This tube turns with a ball launcher's head and guides 40 to 40.6 mm balls between two throwing wheels. Distances run forward from a fixed notched collar, along the barrel; right and left are as seen from the front.

- Roll rings inside: outside 50 mm at 0.5 to 6.5; 48 mm at 15.5 to 21.5.
- Head ribs hold it, with about 0.1 mm of play, at 10 (27 mm radius), 25.2 (23.8) and 69.5 (23.35). The first two leave a notch 7.7 mm wide at the right and another at the left.
- Wheels: above and below, axes at 44 and 43 mm off centre, 49 mm across, 16 wide.
- Muzzle sleeve starts at 73.8.
- A 3 mm detent pin with its spring lies along the barrel at 28.3 mm radius, right. The spring's seat is at 21.5.
- A peg on the collar, 3 mm long and from 27.4 out to 29.5 mm radius, must stop the roll.
- A leaf spring, 5 mm wide, is fixed at the left, 29.2 mm out, from 4.5. It bends inward beyond 23.5. A 2.1 mm hole at 7 locates it, and a 2.2 mm tapping screw at 12 holds it; the screw is 4.5 mm long, and must not reach the bearing.
- 10,000 a year.

It is a bearing socket at the rear and a ball guide in front, moulded together in ABS so that both share one axis.

The socket is 27 mm in outside radius and stepped inside, so both rings enter from behind. Ahead of it the bore continues, widening from 41.2 to about 42.3 mm, but only as two side rails. They are cut off about 17 mm above and below the axis, which lets the wheels reach the ball. The rails end at 73.5, 0.3 mm short of the muzzle sleeve.

On the right a lug 14° wide does two jobs. It houses the detent pin and strikes the collar's peg. The pin's pocket is moulded small and drilled to 3.2 mm, since a drafted hole 21 mm deep would guide the pin poorly. About 1.5 mm of wall remains round it.

On the left a pad with a peg and a pilot hole takes the leaf. A slot, 7 mm wide at the socket and 8 mm at the front end, runs the whole length of that rail and lets the leaf bend in to the ball.

The model, in build123d:

```python
"""Front tube. Socket of the roll bearing, and two side rails that guide the ball between the wheels.

The barrel's axis is y, and forward is -y; the collar's front face lies at y = -10. Seen from the front, x points right and z up.
"""

import math
from build123d import *

BORE_R = 20.6
DRAFT = 0.6
RING_WIDE, RINGS = 6, [(47.8, 50, -10.5), (45.8, 48, -25.5)]  # bore, outside, rear face
SOCKET_R, SOCKET_END, PRONG_R, PRONG_Z, PRONG_END = 27, -34, 23.7, 16.5, -83.5
DETENT_R = 28.3
DETENT_D = 3
DETENT_PLAY = 0.2
POCKET_END = -31.5
LUG_R = 31.5
LUG_ARC = 14
LEAF_WIDE = 5
PAD_X, PAD_Y, PAD_LONG, PAD_WIDE = -29.2, -14.5, 10.5, 6.6  # the leaf is screwed on the pad and free beyond it
LEAF_PEG, LEAF_SCREW = (2.5, 2), (7.5, 2.4)  # place along the leaf, diameter
CUT = Mode.SUBTRACT


def tan(angle):
    return math.tan(math.radians(angle))


def polar(radius, angle, centre=(0, 0)):
    return (centre[0] + radius * math.cos(math.radians(angle)), centre[1] + radius * math.sin(math.radians(angle)))


def front(y):
    """Sketch plane in x and z; it faces forward, toward -y."""
    return Plane.XZ.offset(-y)


def flank(x):
    """Sketch plane in y and z; it faces right."""
    return Plane.YZ.offset(x)


def outline(*points):
    """A closed face of lines; a point in a list of its own is the middle of an arc."""
    edges, here, via = [], points[0], None
    for point in (*points[1:], points[0]):
        if isinstance(point, list):
            via = point[0]
            continue
        edges.append(Edge.make_three_point_arc(here, via, point) if via else Edge.make_line(here, point))
        here, via = point, None
    face = Face(Wire(edges))
    return face if face.normal_at().Z > 0 else -face


def patch(u0, u1, v0, v1, radius=0):
    face = outline((u0, v0), (u1, v0), (u1, v1), (u0, v1))
    return face.fillet_2d(radius, face.vertices()) if radius else face


def sector(r0, r1, a0, a1, centre=(0, 0)):
    mid = (a0 + a1) / 2
    return outline(polar(r0, a0, centre), polar(r1, a0, centre), [polar(r1, mid, centre)], polar(r1, a1, centre), polar(r0, a1, centre), [polar(r0, mid, centre)])


def prism(face, plane, depth, taper=0.0):
    """The face extruded from the plane (against its normal if depth is negative), narrowing by taper degrees."""
    solid = Solid.extrude(face, (0, 0, depth))
    if taper:
        sides = [f for f in solid.faces() if abs(f.normal_at().Z) < 0.5]
        solid = solid.draft(sides, Plane((0, 0, 0), z_dir=(0, 0, depth)), taper)
    return solid.transform_shape(plane.reverse_transform)


def pins(plane, spots, d, depth, taper=DRAFT):
    """Round bosses or core pins, of diameter d on the plane."""
    end = d / 2 - abs(depth) * tan(taper)
    starts = [Plane(plane.from_local_coords(spot), x_dir=plane.x_dir, z_dir=plane.z_dir * depth) for spot in spots]
    return [Solid.make_cone(d / 2, end, abs(depth), s) if taper else Solid.make_cylinder(d / 2, abs(depth), s) for s in starts]


def turned(*points, axis=Axis.Z, arc=360):
    """A body of revolution from (radius, height) points, about z or about y."""
    face = outline(*points)
    return Solid.revolve(Plane.XZ * face if axis == Axis.Z else face, arc, axis)


def socket_room():
    (_, big, big_y), (_, small, small_y) = RINGS
    step, floor = big_y - RING_WIDE, small_y - RING_WIDE - 0.3
    return turned((0, big_y), (big / 2 + 0.17, big_y), (big / 2 + 0.1, step), (small / 2 + 0.26, step), (small / 2 + 0.1, floor), (0, floor), axis=Axis.Y)


def leaf_pilot():
    return pins(flank(PAD_X - 1), [(PAD_Y - LEAF_SCREW[0], 0)], 1.8, 7, 0)


def detent_pocket():
    """It is drilled, so that it guides the pin closely."""
    r, start = (DETENT_D + DETENT_PLAY) / 2, RINGS[0][2]
    return Pos(DETENT_R, 0) * turned((0, start), (r, start), (r, POCKET_END), (0, POCKET_END - r * tan(20)), axis=Axis.Y)


start, long = RINGS[0][2], SOCKET_END - PRONG_END
with BuildPart() as tube:
    add(pins(front(start), [(0, 0)], 2 * SOCKET_R, start - SOCKET_END) + pins(front(SOCKET_END), [(0, 0)], 2 * PRONG_R, long))
    add(prism(sector(SOCKET_R - 1, LUG_R, -LUG_ARC / 2, LUG_ARC / 2), front(start), start - POCKET_END + 2.5, DRAFT))
    # pad for the leaf, with a peg and a pilot hole
    add(prism(patch(PAD_Y - PAD_LONG, PAD_Y + 0.3, -PAD_WIDE / 2, PAD_WIDE / 2), flank(PAD_X), 4, -DRAFT))
    add(pins(flank(PAD_X), [(PAD_Y - LEAF_PEG[0], 0)], LEAF_PEG[1], -1.2, 3))
    add([socket_room(), *leaf_pilot()], mode=CUT)
    add(pins(front(SOCKET_END + 3), [(0, 0)], 2 * BORE_R, long + 3, -DRAFT), mode=CUT)
    for s in (-1, 1):
        add(prism(patch(-30, 30, s * (PRONG_Z + 0.5), s * 30), front(SOCKET_END), long, -DRAFT), mode=CUT)
    add(prism(patch(-30, -10, -LEAF_WIDE / 2 - 1, LEAF_WIDE / 2 + 1), front(SOCKET_END), long, -DRAFT), mode=CUT)
    add(detent_pocket(), mode=CUT)

result = tube.part
```
